This plate closes the top of a robot's hollow base and joins the shoulder motor below to the reducer above; 600 are needed a year. Measured from the turning axis and the base's top face, the base offers a 180 mm H8 register, eight M8 threads on a 204 mm circle, two more 176 mm behind the axis at ±68 mm, an 8 mm H7 dowel hole 140 mm behind it at +68 mm, and an outline with a 116 mm nose radius, flanks at ±80 mm, hollows of 150 mm radius that blend the nose into them, and a rear face at 195 mm. The reducer has a 160 mm spigot 11 mm deep and sixteen M8 screws on 174 mm, with its flange 30 mm up; the motor has a 110 × 6 mm spigot and four M8 on 145 mm, with its flange 10 mm down. Their registers should be in line within about 0.03 mm (our mill holds 0.035 mm), and a 35 × 52 × 7 mm shaft seal keeps the reducer's grease in. A cable gooseneck hangs on the rear face by four M6 screws, at ±21 mm and 7 and 23 mm up. An earth lead is screwed to the plate's underside by an M4, 165 mm behind the axis at -20 mm. The joint tilts with 1,920 N m. Just beyond 132° either way, a stop peg under the arm strikes the plate's hollow with up to 20 J; it is 41 mm thick with its plastic sleeve, stands 143 mm from the axis and reaches down to 10 mm above the base.

Two flange faces 40 mm apart, with a register for each, make this a milling job. I cut it from 6061-T6 plate: 30 mm stands on the base, and a 10 mm pilot, 179.88 mm across, drops into its register. The stop peg meets the upper 20 mm of the plate's edge, where no hole weakens it.

The reducer's side comes first. The second set-up is clocked on a bore of the first, which brings the motor's register in line to 0.035 mm. That is slightly worse than asked, and the gear mesh has to be checked for it.

The 160 mm bore is 13 mm deep, so the spigot never bottoms. The seal's seat opens from its floor and ends on a shoulder round a 43 mm hole.

Tilting pulls the worst base screw with 4 × 1,920 / (8 × 0.204) = 4.7 kN, which an M8 carries. The heads are sunk 9 mm, so they lie below the top face. An 8 mm dowel clocks the plate, two M12 threads take eye bolts, and an M6 port takes grease.

The model, in build123d:

```python
"""Seat plate. The turning axis is z, and x points forward; z = 0 is the underside of the base's foot, so the base's top face lies at z = 291."""

import math
from collections import namedtuple
from build123d import *

BASE_TOP, SEAT_TOP = 291, 321
COLUMN = [(20, 109), (110, 109), (200, 111), (BASE_TOP, 116)]  # height, radius of the nose
BASE_HALF, BASE_BLEND, BASE_REAR = 80, 150, -195
SEAT_PILOT_D, SEAT_PILOT_H, SEAT_PCD = 180, 10, 204
SEAT_CORNER = (-176, 68)  # rear screws of the seat plate
SEAT_DOWEL, SEAT_DOWEL_D, DOWEL_L = (-140, 68), 8, 24  # clocks the seat plate on the base
EYE_BOLTS = (-160, 45)  # M12 threads; to hoist the robot, its arms are folded and strapped, and a sling goes round them
ZERO_MARK = (4, 5, 3)  # width, length, depth: at zero, a 4 mm key passes through the notches on both sides of a joint
SLIP = 0.12  # clearance of a pilot in a milled register
EDGE_BREAK = 0.5
SEAT_CORNER_R = 1
NECK_SCREW_Y, NECK_SCREW_Z = 21, (298, 314)
CONDUIT_THREAD = 36
SEAT_EARTH = (-165, -20)
Servo = namedtuple("Servo", "frame length flange spigot pcd screw shaft reach key brake socket")
LONG_KEY = (6, 32)
SHOULDER_SERVO = Servo(130, 150, 13, (110, 6), 145, 8, 22, 55, LONG_KEY, 0, (26, 20, 8))
Reducer = namedtuple("Reducer", "flange case output spigot flange_h case_h output_h pcd bolts bolt out_pcd out_bolt motor_z seal ratio cranks face_ring")
SHOULDER_REDUCER = Reducer(189, 160, 135, 11, 24, 55, 63, 174, 16, 8, 96, 12, -40, (35, 52), 81, (3, 74, 30), 122)
SEAL_H = 7
SEAT_PORT = (-73, 0)
PORT_THREAD = 11
SEAT_LOW, SEAT_FLOOR = BASE_TOP - SEAT_PILOT_H, SEAT_TOP - SHOULDER_REDUCER.spigot - 2
BUFFER = dict(thread=14, length=70, stroke=12, rod=5, button=11, nut=(17, 5))
THREAD_PITCH = {3: 0.5, 4: 0.7, 5: 0.8, 6: 1, 8: 1.25, 10: 1.5, 12: 1.75, 16: 2, BUFFER["thread"]: 1.5, CONDUIT_THREAD: 1.5}
TAP_DRILL = {3: 2.5, 4: 3.3, 5: 4.2, 6: 5, 8: 6.8, 10: 8.5, 12: 10.2, 16: 14, BUFFER["thread"]: 12.5, CONDUIT_THREAD: 34.5}
CLEAR = {3: 3.4, 4: 4.5, 5: 5.5, 6: 6.6, 8: 9, 10: 11, 12: 13.5, 16: 17.5}
COUNTERBORE = {4: 8, 5: 10, 6: 11, 8: 15, 16: 26}
REAMING = 0.2
CUT = Mode.SUBTRACT
STANDING = (Align.CENTER, Align.CENTER, Align.MIN)
HANGING = (Align.CENTER, Align.CENTER, Align.MAX)
FLIP = Rot(180, 0, 0)


def polar(r, degrees, centre=(0, 0)):
    return centre[0] + r * math.cos(math.radians(degrees)), centre[1] + r * math.sin(math.radians(degrees))


def ring(d, count, start=0, centre=(0, 0)):
    return [polar(d / 2, start + 360 * k / count, centre) for k in range(count)]


def both_sides(xs, y):
    return [(x, side * y) for x in xs for side in (-1, 1)]


def up(z, spots):
    return [Pos(x, y, z) for x, y in spots]


def down(z, spots):
    return [Pos(x, y, z) * FLIP for x, y in spots]


def facing(normal, points):
    return [Location(Plane(point, z_dir=normal)) for point in points]


def about(at, turn=0, flipped=False):
    return Pos(*at) * Rot(0, 0, turn) * (FLIP if flipped else Location())


REARWARD = (-1, 0, 0)
Holes = namedtuple("Holes", "kind size places depth sink", defaults=[0])
SEAT_SPOTS = ring(SEAT_PCD, 8, 22.5) + both_sides([SEAT_CORNER[0]], SEAT_CORNER[1])
NECK_SPOTS = [(side * NECK_SCREW_Y, z) for z in NECK_SCREW_Z for side in (-1, 1)]
SHOULDER_CASE_SPOTS = ring(SHOULDER_REDUCER.pcd, SHOULDER_REDUCER.bolts)


def motor_spots(servo):
    return ring(servo.pcd, 4, 45)


SEAT_HOLES = [
    Holes("counterbore", 8, up(SEAT_TOP, SEAT_SPOTS), SEAT_TOP - BASE_TOP, 9),
    Holes("tap", 8, up(SEAT_TOP, SHOULDER_CASE_SPOTS), 18),
    Holes("tap", 8, down(SEAT_LOW, motor_spots(SHOULDER_SERVO)), 15),
    Holes("tap", 6, down(SEAT_LOW, [SEAT_PORT]), PORT_THREAD, SEAT_FLOOR - SEAT_LOW),
    Holes("tap", 12, up(SEAT_TOP, both_sides([EYE_BOLTS[0]], EYE_BOLTS[1])), 21),
    Holes("tap", 4, down(BASE_TOP, [SEAT_EARTH]), 10),
    Holes("ream", SEAT_DOWEL_D, down(BASE_TOP, [SEAT_DOWEL]), DOWEL_L / 2 + 2, DOWEL_L / 2 + 5),
    Holes("tap", 6, facing(REARWARD, [(BASE_REAR, y, z) for y, z in NECK_SPOTS]), 15),
]


def disc(d, z0, z1, spots=((0, 0),), mode=Mode.ADD):
    with Locations(up(z0, spots)):
        Cylinder(d / 2, z1 - z0, align=STANDING, mode=mode)


def prism(face, z0, z1, mode=Mode.ADD, plane=Plane.XY):
    extrude(plane.offset(z0) * face, amount=z1 - z0, dir=plane.z_dir, mode=mode)


def turned(profile, mode=Mode.ADD):
    """Revolves a closed profile of (diameter, z) about the z axis."""
    revolve(Face(Wire.make_polygon([(d / 2, 0, z) for d, z in profile])), Axis.Z, mode=mode)


def bore(d, z0, z1, at=(0, 0), lead=0.5):
    """A seat from its mouth z0 to its floor z1, with a lead-in."""
    way = math.copysign(1, z1 - z0)
    profile = [(0, z0), (d / 2 + lead, z0), (d / 2, z0 + way * lead), (d / 2, z1), (0, z1)]
    revolve(Face(Wire.make_polygon([(at[0] + r, at[1], z) for r, z in profile])), Axis((*at, 0), (0, 0, 1)), mode=CUT)


def cut_holes(rows):
    for kind, size, places, depth, sink in rows:
        with Locations(places):
            Cylinder((CLEAR[size] if kind in ("clear", "counterbore", "countersink") else size) / 2, depth, align=HANGING, mode=CUT)
            if kind == "tap":
                Cylinder(TAP_DRILL[size] / 2, sink or depth + 2.5 * THREAD_PITCH[size], align=HANGING, mode=CUT)
            elif kind == "ream" and sink:
                Cylinder((size - REAMING) / 2, sink, align=HANGING, mode=CUT)
            elif kind == "counterbore":
                Cylinder(COUNTERBORE[size] / 2, sink, align=HANGING, mode=CUT)
            elif kind == "countersink":
                Cone(0.62 * size - 0.5, 1.12 * size, 0.5 * size + 0.5, align=HANGING, mode=CUT)
            elif kind == "break":
                Cone(size / 2 - depth, size / 2 + 3 * depth, 4 * depth, mode=CUT)


def outline(corners):
    """A face through corners (x, y) or (x, y, radius)."""
    points, runs = [Vector(c[0], c[1]) for c in corners], []
    for k, point in enumerate(points):
        back, ahead = (points[k - 1] - point).normalized(), (points[(k + 1) % len(points)] - point).normalized()
        r, half = corners[k][2] if len(corners[k]) > 2 else 0, math.radians(back.get_angle(ahead)) / 2
        middle = point + (back + ahead).normalized() * (r / math.sin(half) - r) if r else None
        runs.append((point + back * (r / math.tan(half)), middle, point + ahead * (r / math.tan(half))))
    edges = []
    for k, (start, middle, end) in enumerate(runs):
        if (start - runs[k - 1][2]).length > 1e-6:
            edges.append(Edge.make_line(runs[k - 1][2], start))
        if middle is not None:
            edges.append(Edge.make_three_point_arc(start, middle, end))
    return Face(Wire(edges))


def rectangle(length, width, r=0, centre=(0, 0)):
    return outline([(centre[0] + i * length / 2, centre[1] + j * width / 2, r) for i, j in ((-1, -1), (1, -1), (1, 1), (-1, 1))])


def zero_mark(edge, outward):
    """A notch with a round end in an edge at (x, y), which looks that way."""
    width, length, _ = ZERO_MARK
    return about((*edge, 0), outward) * rectangle(2 * length, width, width / 2)


def notch(mark, level, way):
    prism(mark, *sorted((level, level + way * ZERO_MARK[2])), CUT)
    extrude(Pos(0, 0, level + way * EDGE_BREAK) * mark, amount=EDGE_BREAK, dir=(0, 0, -way), taper=-45, mode=CUT)


SEAT_MARK = zero_mark((0, COLUMN[-1][1]), 90)


def base_plan(radius, inset=0, rear=BASE_REAR - 40):
    """The round nose, blended into the flat flanks of the cable bay."""
    r, half, blend = radius - inset, BASE_HALF - inset, BASE_BLEND + inset
    centre = (-math.sqrt((r + blend) ** 2 - (half + blend) ** 2), half + blend)
    angle = math.degrees(math.atan2(centre[1], centre[0]))
    side = [polar(r, angle), polar(blend, (angle + 450) / 2, centre), (centre[0], half), (rear, half)]
    other = [(x, -y) for x, y in side]
    edges = [Edge.make_three_point_arc(other[0], (r, 0), side[0]), Edge.make_three_point_arc(*side[:3]), Edge.make_line(*side[2:])]
    return Face(Wire([*edges, Edge.make_line(side[3], other[3]), Edge.make_line(other[3], other[2]), Edge.make_three_point_arc(*other[2::-1])]))


def seat_plan():
    plan = base_plan(COLUMN[-1][1], rear=BASE_REAR)
    return plan.fillet_2d(SEAT_CORNER_R, plan.vertices().group_by(Axis.X)[0])


low, floor = SEAT_LOW, SEAT_FLOOR
with BuildPart() as seat:
    prism(seat_plan(), BASE_TOP, SEAT_TOP)
    turned([(0, low), (SEAT_PILOT_D - SLIP - 1, low), (SEAT_PILOT_D - SLIP, low + 0.5), (SEAT_PILOT_D - SLIP, BASE_TOP), (0, BASE_TOP)])
    bore(SHOULDER_REDUCER.case, SEAT_TOP, floor, lead=1)
    bore(SHOULDER_REDUCER.seal[1], floor, floor - SEAL_H)
    bore(SHOULDER_SERVO.spigot[0], low, low + SHOULDER_SERVO.spigot[1] + 1)
    disc(SHOULDER_REDUCER.seal[0] + 8, low, floor, mode=CUT)
    notch(SEAT_MARK, SEAT_TOP, -1)
    cut_holes(SEAT_HOLES)

result = seat.part
```
